Each of the 18 slots in a servo motor's stator needs insulation between its coil and the steel, which makes 180,000 pieces a year. A slot is 50 mm long and runs from 29.2 to 42.5 mm from the motor's axis; it is 5.4 mm wide at its inner end, widens outward between teeth 4.8 mm thick, and closes in a round bottom of 4.2 mm radius. A U-shaped wedge, drawn in with the coil, closes the slot's mouth from inside the liner; its legs reach out to 34 mm from the axis. The winding is fed by an inverter with a 600 V link, reaches 145 °C and is later soaked in resin.

The slot must lose as little room as possible to insulation, so I use film rather than a moulded part. PPSU is good for about 180 °C, above the winding's 145 °C. At 0.25 mm it takes only half a millimetre off the slot's width.

The blank is a plain rectangle, die-cut and rolled hot over a form of the round bottom. It then lies against both sides and the bottom without a crease where wire could rub through.

It is 56 mm long and stands 3 mm out of the stack at each end. There the wire leaves the slot and would otherwise bear on the sharp edge of the steel. The inner edges stop 29.5 mm from the axis, just past the rounded tooth tips, so the mouth stays open for winding. The liner alone leaves the steel bare there, and the wedge must cover it: its legs run 4.5 mm past the liner's edges, which keeps wire and steel at least that far apart along the surface.

The model, in CadQuery:

```python
"""Slot liner."""

import math
import cadquery as cq

SHEET, SHEETS = 0.5, 100
STACK = SHEET * SHEETS
SLOTS, TOOTH = 18, 4.8
SLOT_PITCH = 360 / SLOTS
SLOT_TOP = 29.2
SLOT_BOTTOM = 42.5
TIP_R = 0.3
SLOT_R = (SLOT_BOTTOM + TOOTH / 2) * (1 - 1 / (1 + math.sin(math.pi / SLOTS))) - TOOTH / 2
LINER, STRIP_OUT = 0.25, 3  # liner and wedge stand out of the stack by so much
STRIP_LENGTH = STACK + 2 * STRIP_OUT
LINER_TOP = SLOT_TOP + TIP_R


def polar(radius, angle):
    return radius * math.cos(math.radians(angle)), radius * math.sin(math.radians(angle))


def slot_half_width(x, inset=0):
    """Half a slot's width at x from the axis: the teeth have parallel sides."""
    half_pitch = math.radians(SLOT_PITCH / 2)
    return x * math.tan(half_pitch) - (TOOTH / 2 + inset) / math.cos(half_pitch)


def slot_room(inset, top):
    """The pear-shaped slot from top outward, less an inset on its sides and round bottom."""
    radius = SLOT_R - inset
    x, y = polar(radius, 90 + SLOT_PITCH / 2)
    x += SLOT_BOTTOM - SLOT_R
    return (
        cq.Workplane("XY")
        .moveTo(x, y)
        .lineTo(top, slot_half_width(top, inset))
        .lineTo(top, -slot_half_width(top, inset))
        .lineTo(x, -y)
        .threePointArc((SLOT_BOTTOM - inset, 0), (x, y))
        .close()
    )


liner = (
    slot_room(0, LINER_TOP)
    .extrude(STRIP_LENGTH / 2, both=True)
    .cut(slot_room(LINER, SLOT_TOP).extrude(STRIP_LENGTH / 2, both=True))
)

result = liner
```
